Reams of polymer sheet leave our palletizer's table over a roller at its edge. The roller's core is a steel tube, and bare steel would mark the sheets. Design its cover.

The core is 45 mm outside and 1,211 mm long. At each end an end plug with a 44 mm rim adds 3.5 mm, and the sheets should not meet that step. The end blocks are 1,222 mm apart and do not turn. The roller's axis lies 25 mm below the table's surface, and its top must be level with that surface.

A ream leans on the roller with up to 1 kN, spread over its width, at 418 mm/s. The room is dry and at 10 to 35 °C. We need 20 a year, so no tooling, please.

With the axis 25 mm down and the top level with the table, the cover must be 50 mm outside. PVC pipe of 50 x 2.4 is a stock size, but 2.4 mm is its least wall. It may be up to 0.5 mm thicker, and the bore is then only 44.2 mm and does not go over the 45 mm core. So take the next thinner pipe, 50 x 2.0. Its wall is 2.0 to 2.4 mm and its outside 50.0 to 50.2 mm, so its bore is 45.2 to 46.2 mm, which leaves 0.1 to 0.6 mm all round for adhesive. The program draws the tightest bore. Wind tape round the core near both ends and in the middle until the pipe just slides over it dry, so that it sits central, and glue it with a gap-filling epoxy. The pipe only has to be sawn to length, and its smooth face is kinder to sheets than steel.

The length is 1,218 mm. That covers the core and both plug rims, so no step shows, and leaves 2 mm to each end block.

The steel core carries the bending. The cover only spreads the pressure: 1 kN over a metre of width is about 1 N per millimetre. When it is worn, it must be cut off and a new one glued on.

CAD program (CadQuery, mm):

```python
"""Roller sleeve."""

import cadquery as cq

# height, gap, width, length, steel, along, across
RUNNER_45 = (70, 9.5, 86, 171.2, 128.8, 80, 60)
RUNNER_30 = (45, 6, 60, 120.4, 93, 60, 40)
SPINE_Z = 100
SPINE_H = 120
SPINE_TOP = SPINE_Z + SPINE_H
SEAT_X = (-820, -480)
SEAT_BAR = (60, 700, 20)
FOOT_Z = SPINE_TOP + SEAT_BAR[2]
FOOT_T = 12
COLUMN_Z, COLUMN_TOP = FOOT_Z + FOOT_T, 2130
COLUMN_H = COLUMN_TOP - COLUMN_Z
POST = (80, 60, COLUMN_H)
POST_X = SEAT_X[1]
LIFT_PAD = (19.5, 50, 1872)
LIFT_SEAT = POST_X + POST[0] / 2 + LIFT_PAD[0]
SEAT_DEPTH = 1
CARRIAGE_SEAT = LIFT_SEAT + RUNNER_45[0]
CARRIAGE_T = 20
BEAM_BACK = CARRIAGE_SEAT - SEAT_DEPTH + CARRIAGE_T
BEAM = (100, 2960, 200)
BEAM_FACE = BEAM_BACK + BEAM[0]
TABLE_PAD = (18.5, 2950, 40)
TABLE_SEAT = BEAM_FACE + TABLE_PAD[0]
WALL_BACK = TABLE_SEAT + RUNNER_30[0] - SEAT_DEPTH
WALL_T = 30
WALL_FACE = WALL_BACK + WALL_T
TABLE_EDGE = 1082
ROLLER_D = 50
ROLLER_TUBE = (45, 2.5)
ROLLER_GAP = 2
INNER_BLOCK_FACE = WALL_FACE - 1
GLUE_GAP = 0.2
ROLLER_X = (INNER_BLOCK_FACE + ROLLER_GAP, TABLE_EDGE - ROLLER_GAP)
ROLLER_L = ROLLER_X[1] - ROLLER_X[0]


def make_roller_sleeve():
    return (
        cq.Workplane("XY")
        .circle(ROLLER_D / 2)
        .circle((ROLLER_TUBE[0] + GLUE_GAP) / 2)
        .extrude(ROLLER_L)
    )


result = make_roller_sleeve()
```
